Needed: the mount that joins a gear motor and a track pulley's fixed axle to the thin side wall of a small robot. The motor's pinion drives a ring gear in the pulley, so the mount sets their mesh. Datum: axle centre, u along the wall, v up, in mm.

- Axle: spigot 11.97 in diameter, reaching 11 past the wall's inner face; three M5 screws from outside, 16 from the centre at 90°, 210° and 330°.
- Gearhead: 33.75 from the axle, 35° above +u. Pilot 32 x 3, four M5 threads on a 40 circle, 10 deep.
- Wall of 1 mm; floor's top at v = -19; the bend between them has an inner radius of 1.
- A 244 strut with M5 end threads joins both mounts at (0, 40). The walls are 268 apart inside.
- Loads: 1100 N of belt pull along u, 47.5 outside the wall; 11.8 N m peak at the pulley.
- Two a year. On one side +u points rearward, on the other forward.

What matters most is the distance between two bores, because it decides the gears' backlash. Both go into one block and are milled in the same set-up: a 12 mm seat for the axle's spigot and a 32 mm bore for the gearhead's pilot, 33.75 mm apart.

I use 6061-T6, which mills fast, at the 12 mm that the strut leaves at each wall. The block is 84 mm long and 67 mm high, enough to surround the gearhead's bore and to stand on the floor with two M4 screws. Two M5 screws hold it to the wall.

The gearhead's screws go in from the wall side, so their heads sink into counterbores 5.5 mm deep and 6.5 mm of metal stays beneath. The lower wall-side edge has a 1.5 mm chamfer to clear the bend.

Turned round a vertical axis, the same part puts its motor on the other side of the axle. No mirrored version is needed.

CAD program (CadQuery, mm):

```python
"""Motor collar. Sets the gears' centre distance: axle and gearhead both register in it. Its face z = 0 lies on the wall."""

import math
import cadquery as cq

SHEET = 1
CLEAR = {3: 3.4, 4: 4.5, 5: 5.5, 6: 6.6}
PITCH = {3: 0.5, 4: 0.7, 5: 0.8, 6: 1}
AXLE_Z = 20
SPIGOT_SEAT = 12
STUB_BOLT_R, STUB_BOLT_START = 16, 90
LEAD_IN = 0.5
GEAR_MODULE = 1.25
PINION_TEETH = 18
RING_TEETH = 72
MOTOR_OFFSET, MOTOR_ANGLE = GEAR_MODULE * (RING_TEETH - PINION_TEETH) / 2, 35  # one motor lies ahead of the axle, one behind
MOTOR_AT = (MOTOR_OFFSET * math.cos(math.radians(MOTOR_ANGLE)), MOTOR_OFFSET * math.sin(math.radians(MOTOR_ANGLE)))
PILOT_D = 32
GEARHEAD_BOLT_R = 20
COLLAR_T, COLLAR_BACK, COLLAR_FRONT, COLLAR_TOP, COLLAR_R, COLLAR_CHAMFER = 12, 30, 54, 48, 8, 1.5
COLLAR_FOOT = AXLE_Z - SHEET
COLLAR_WALL_BOLTS, COLLAR_FLOOR_BOLTS = [(-22, 36), (46, -10)], (-23, 36)
COLLAR_THREAD_L, COLLAR_DRILL_L = 9, 11
STRUT_AT = (0, 40)
COUNTERBORE_D = 10
COUNTERBORE_DEPTH = 5.5
GEARHEAD_BOLT_START = MOTOR_ANGLE + 45


def front_plane(y):
    """Sketch in x and z at y; its normal points down, to -y."""
    return cq.Workplane("XZ", origin=(0, y, 0))


collar = (
    cq.Workplane("XY")
    .moveTo(-COLLAR_BACK, -COLLAR_FOOT)
    .rect(COLLAR_BACK + COLLAR_FRONT, COLLAR_FOOT + COLLAR_TOP, centered=False)
    .extrude(-COLLAR_T)
    .edges("|Z and >Y")
    .fillet(COLLAR_R)
    .faces(">Z")
    .edges("<Y")
    .chamfer(COLLAR_CHAMFER)  # clears the bend between wall and floor
    .pushPoints([(0, 0)])
    .cskHole(SPIGOT_SEAT, SPIGOT_SEAT + 2 * LEAD_IN, 90)
    .polarArray(STUB_BOLT_R, STUB_BOLT_START, 360, 3)
    .hole(5)  # M5
    .pushPoints(COLLAR_WALL_BOLTS)
    .hole(5)  # M5
    .pushPoints([STRUT_AT])
    .hole(CLEAR[5])
    .center(*MOTOR_AT)
    .hole(PILOT_D)
    .polarArray(GEARHEAD_BOLT_R, GEARHEAD_BOLT_START, 360, 4)
    .cboreHole(CLEAR[5], COUNTERBORE_D, COUNTERBORE_DEPTH)
)

floor_bolts = [(u, -COLLAR_T / 2) for u in COLLAR_FLOOR_BOLTS]
collar = (
    collar.copyWorkplane(front_plane(-COLLAR_FOOT))
    .pushPoints(floor_bolts)
    .hole(4, COLLAR_THREAD_L)  # M4
    .pushPoints(floor_bolts)
    .hole(4 - PITCH[4], COLLAR_DRILL_L)
)

result = collar
```
